A stepped belt pulley turns on this standing axle between a drive's rear cover and a front plate. The axle also sets the output belt's tension. Distances run forward from the cover's inner face.

- Cover: 3.1 mm thick, 6 mm hole with a 0.6 mm lead-in at the inner face. An M6 flange nut, 6 mm high, goes on behind.
- Front plate: a 3 mm hole in line with the cover's, from 33.8, 5.5 deep, with a 0.6 mm lead-in.
- Ball bearing 696 (6 × 15 × 5, inner ring 8.9 outside) from 3 to 8.
- Needle bearing without inner ring, for a 5 mm shaft, from 20.9 to 29.9.
- The pulley's bore between them is 7 mm.
- Pulley centre: adjustable by at least 0.6 mm either way, from behind, with the drive closed.
- Belts pull up to 180 N at 25.4 and 95 N at 8.4; up to 450 rpm.

1,000 a year.

The needles bring no inner ring, so the axle is their race. That settles the steel: 16MnCr5, turned, case-hardened and ground to 4.994 mm there.

To move the pulley, the bearing seats lie 0.8 mm off the line of stud and front journal. Turning the axle by the slot in its stud shifts the centre up to 0.8 mm either way. The nut then pulls an 11 mm collar against the cover.

The front journal is nearly as thick as it can be. At 2.97 mm and 0.8 mm off centre it reaches 2.285 mm from the race's axis, just within the race's chamfered end, so the needle bearing slides over it. Both belts together load it with (180 × 25.4 + 95 × 8.4) / 35.9 = 150 N. Over a 3 mm lever that is about 170 MPa, fine for this steel.

The ball bearing is pressed on a 6.006 mm seat against a 7.8 mm step, which touches only its inner ring.

The part in CadQuery (millimetres):

```python
"""Eccentric axle. It carries the stepped pulley and tensions the output belt. Its front part is the needles' hardened race.

z = 0 is the cover's inner face, on the stud's axis. z runs backward, so what lies forward of the cover has negative z."""

import cadquery as cq

LONG_LEAD_IN = 0.6
SLIDE = 0.03
SNUG = 0.006  # shafts under bearings: k5 where the inner ring is pressed on, g5 where it slides
CAVITY_Z = 14
FIRST_WIDTH = 15
SECOND_WIDTH = 15
BELT_PLAY = 0.5
FLANGE_PROUD = 0.4  # the flanges that turn with the belts keep them so far off the floors that stand still
GUIDE_T = 1
ECCENTRIC = 0.8
AXLE_COLLAR_D, AXLE_COLLAR_T, AXLE_STEP_D, AXLE_STEP_T = 11, 1.5, 7.8, 1.5
STUD_M = 6
STUD_L = 11.5
STUD_FILLET = 0.5
STUD_SLOT_W = 1
STUD_SLOT_DEPTH = 1.2
FRONT_JOURNAL_D, FRONT_JOURNAL_L = 3, 5
NEEDLE_BORE = 5
NEEDLE_L = 9
NEEDLE_IN = 3
B696 = (6, 15, 5, 8.9, 12.2)
BEARING_FILLET = 0.2
OUTPUT_AT = CAVITY_Z
PINION_AT = OUTPUT_AT + BELT_PLAY
PINION_W = SECOND_WIDTH + BELT_PLAY
GUIDE_AT = PINION_AT + PINION_W
WHEEL_AT = GUIDE_AT + GUIDE_T
WHEEL_W = FIRST_WIDTH + BELT_PLAY
MOTOR_PULLEY_W = WHEEL_W + BELT_PLAY
FLOOR_AT = WHEEL_AT + MOTOR_PULLEY_W + FLANGE_PROUD
AXLE_STEP_AT = FLOOR_AT - AXLE_COLLAR_T - AXLE_STEP_T
WHEEL_BEARING_AT = AXLE_STEP_AT - B696[2]
AXLE_STEP_Z = AXLE_STEP_AT - FLOOR_AT
AXLE_SEAT_Z = WHEEL_BEARING_AT - FLOOR_AT
AXLE_END_Z = PINION_AT - FLOOR_AT
RACE_END_Z = AXLE_END_Z + NEEDLE_IN + NEEDLE_L + 1


def off_centre(eccentric, *corners):
    """A length of an axle that is turned about an axis so far along x, from its wall's corners (diameter, z)."""
    wall = [(d / 2, z) for d, z in corners]
    return (
        cq.Workplane("XZ", origin=(eccentric, 0, 0))
        .polyline([(0, corners[0][1]), *wall, (0, corners[-1][1])])
        .close()
        .revolve(360, (0, 0, 0), (0, 1, 0))
    )


def axle_root(eccentric):
    """The axle's rear part: a collar and a stud, and, off centre, the seat that a bearing is pressed on.
    The slot in the stud turns the axle, and a nut clamps the collar to the cover."""
    seat_d, stud_d = B696[0] + SNUG, STUD_M - SLIDE
    stud_root = cq.selectors.BoxSelector((-STUD_M, -STUD_M, -0.01), (STUD_M, STUD_M, 0.01), boundingbox=True)
    # the collar's own rim has to stay outside the box
    stud_root.p0, stud_root.p1 = stud_root.p0, stud_root.p1
    slot = cq.Workplane("XY", origin=(0, 0, STUD_L)).box(2 * STUD_M, STUD_SLOT_W, 2 * STUD_SLOT_DEPTH)
    return (
        cq.Workplane("XY")
        .circle(AXLE_COLLAR_D / 2)
        .extrude(-AXLE_COLLAR_T)
        .faces(">Z")
        .workplane()
        .circle(stud_d / 2)
        .extrude(STUD_L)
        .faces(">Z")
        .edges()
        .chamfer(LONG_LEAD_IN)
        .edges("%CIRCLE")
        .filter(lambda e: abs(e.Center().z) < 0.01 and e.radius() < STUD_M / 2)
        .fillet(STUD_FILLET)
        .cut(slot)
        .union(off_centre(eccentric, (seat_d, AXLE_SEAT_Z), (seat_d, AXLE_STEP_Z), (AXLE_STEP_D, AXLE_STEP_Z), (AXLE_STEP_D, -AXLE_COLLAR_T)))
    )


body_d, race_d, journal_d = B696[0] - SNUG, NEEDLE_BORE - SNUG, FRONT_JOURNAL_D - SLIDE
race = off_centre(
    ECCENTRIC,
    (race_d - 2 * BEARING_FILLET, AXLE_END_Z),
    (race_d, AXLE_END_Z + BEARING_FILLET),
    (race_d, RACE_END_Z),
    (body_d, RACE_END_Z + 1),
    (body_d, AXLE_SEAT_Z),
)
journal = (
    cq.Workplane("XY", origin=(0, 0, AXLE_END_Z))
    .circle(journal_d / 2)
    .extrude(-FRONT_JOURNAL_L)
    .faces("<Z")
    .edges()
    .chamfer(LONG_LEAD_IN)
)

result = axle_root(ECCENTRIC).union(race).union(journal)
```
